An M12 proximity sensor watches a steel lever that swings when a sweeper's side brush is pushed aside. Design what holds the sensor. It stands upright, 40.1 mm out from the chassis side plate's outer face, with its sensing face 2 mm above the lever. It is 55 mm long, threaded all the way, and clamped by two nuts, 17 across flats and 3 thick. The lever's 25 mm pivot post stands 32 mm ahead of the sensor's axis and 20 mm out from the plate. Round it is a 40 mm housing up to 22 mm above the lever, and another from 82 mm. The gap must not drift by more than 0.2 mm, even if a fitter's hand pulls the cable with 50 N. Road spray and vibration. 600 a year.

The gap matters most, so I weld a short steel tab to the side plate rather than bolt on a bracket that could slip. It is 4 mm S235, laser cut flat and coated with the chassis.

It sits 30 mm above the lever, between the heights of the two housings. There only the post is beside it, nearly 8 mm away.

At 24 mm wide it supports the whole nut, which is 19.6 mm over its corners, and leaves 5.7 mm of steel on each side of the 12.5 mm hole. It runs 13 mm past the hole's centre, with 8 mm corner radii. A 50 N pull along the sensor, at 40 mm, bends it by about 0.04 mm, well inside the limit. The sensor's own thread sets the 2 mm gap, so the tab needs no slot.

CAD program (CadQuery, mm):

```python
"""Sensor tab. The origin is on the sensor's axis, at the tab's underside; the side plate's outer face is at y = -40.1."""

from math import cos, radians, sin
import cadquery as cq

DECK_T = 4
PLATE_IN, PLATE_T = 310, 5
PLATE_OUT = PLATE_IN + PLATE_T
PIVOT_HOUSING = [(40, 0), (0, 20)], [(28, 0), (0, 20)]
LINK_PIVOTS = ((1182, 297), (1182, 357))
SWING_AT = (LINK_PIVOTS[0][0], PLATE_OUT + PIVOT_HOUSING[0][0][0] / 2)  # the upright axis about which a brush gives way
SENSOR_AT = (38, 148)


def step(point, length, angle):
    return point[0] + length * cos(radians(angle)), point[1] + length * sin(radians(angle))


reach = step(SWING_AT, *SENSOR_AT)[1] - PLATE_OUT
tab = (
    cq.Workplane("XY")
    .moveTo(-12, -reach)
    .rect(24, reach + 13, centered=False)
    .extrude(DECK_T)
    .edges("|Z and >Y")
    .fillet(8)
    .faces(">Z")
    .workplane(origin=(0, 0, 0))
    .hole(12.5)
)

result = tab
```
